Design the ring on which a flying machine's cage rolls. It runs at 330 mm diameter, two to a craft, ten a year. Eight ribs of 2.4 mm sheet cross it edge-on every 45 degrees. Each rib lies between radii of 158 and 164 mm there and must keep that whole depth, so the ring has to give way to it. Thread binds every crossing and must not stand above the tread, or it would wear through. Propeller tips pass inside, so nothing may come within 150 mm of the axis. Landing or meeting a kerb at 1 m/s puts about 20 N on the tread, at worst midway between two ribs. The floors are hard, dry and dusty.

Ground contact bends the ring in its own plane, so its material belongs in radial depth. Milled from 2.4 mm polycarbonate, which a laser would char, and 6.5 mm deep, it sees 20 x 124 / 4 / 16.9 = 37 MPa midway between ribs, against about 62.

The ribs' slots have to go down to a radius of 158 mm, which would cut a plain ring of this depth right through. A swelling behind each slot reaches in to 153 mm and restores 5 mm of depth. With the ring taken as held at the ribs, that section sees 20 x 124 / 8 / 10 = 31 MPa. The slots' roots are rounded to 1.2 mm, since a sharp corner there would start a crack.

At each crossing the tread is cut back 1 mm over a width of 11 mm, and the thread lies in this recess. The slots are 0.25 mm wider than the ribs. They let a 2 mm cutter through, which leaves a radius of 1 mm in the recesses' corners, drawn sharp.

The model, in build123d:

```python
"""Hoop."""

import functools
import math
from build123d import *

CAGE_R = 165
STATIONS = 8
SHEET = 2.4  # 3/32 inch
SLOT = SHEET + 0.25
HOOP_W = 6.5
SWELL, SWELL_R = 5.5, 8  # the hoop is deeper behind each slot, at the lashing
ROOT_R = 1.2  # round roots of the hoop's slots
RELIEF_W, RELIEF_DEPTH = 11, 1  # the lashings lie flush with the tread
RIB_W = 6
RIB_R = CAGE_R - RELIEF_DEPTH
HALVING_R = RIB_R - RIB_W  # where hoop and rib meet: the rib keeps its whole depth


def corners_between(sketch, low, high):
    return [v for v in sketch.vertices() if low < math.hypot(v.X, v.Y) < high]


@functools.cache
def make_hoop():
    inside = CAGE_R - HOOP_W
    with BuildSketch() as opening:
        Circle(inside)
        with PolarLocations(inside - SWELL + SWELL_R, STATIONS):
            Circle(SWELL_R, mode=Mode.SUBTRACT)
        fillet(corners_between(opening, inside - 0.1, inside + 0.1), SWELL_R)
    with BuildPart() as hoop:
        with BuildSketch():
            Circle(CAGE_R)
            add(opening.sketch, mode=Mode.SUBTRACT)
            with PolarLocations(RIB_R, STATIONS):
                Rectangle(HOOP_W, RELIEF_W, align=(Align.MIN, Align.CENTER), mode=Mode.SUBTRACT)
            with PolarLocations(HALVING_R + ROOT_R, STATIONS):
                Rectangle(HOOP_W, SLOT, align=(Align.MIN, Align.CENTER), mode=Mode.SUBTRACT)
                SlotCenterToCenter(SHEET, 2 * ROOT_R, rotation=90, mode=Mode.SUBTRACT)
        extrude(amount=SHEET)
    return hoop.part


result = make_hoop()
```
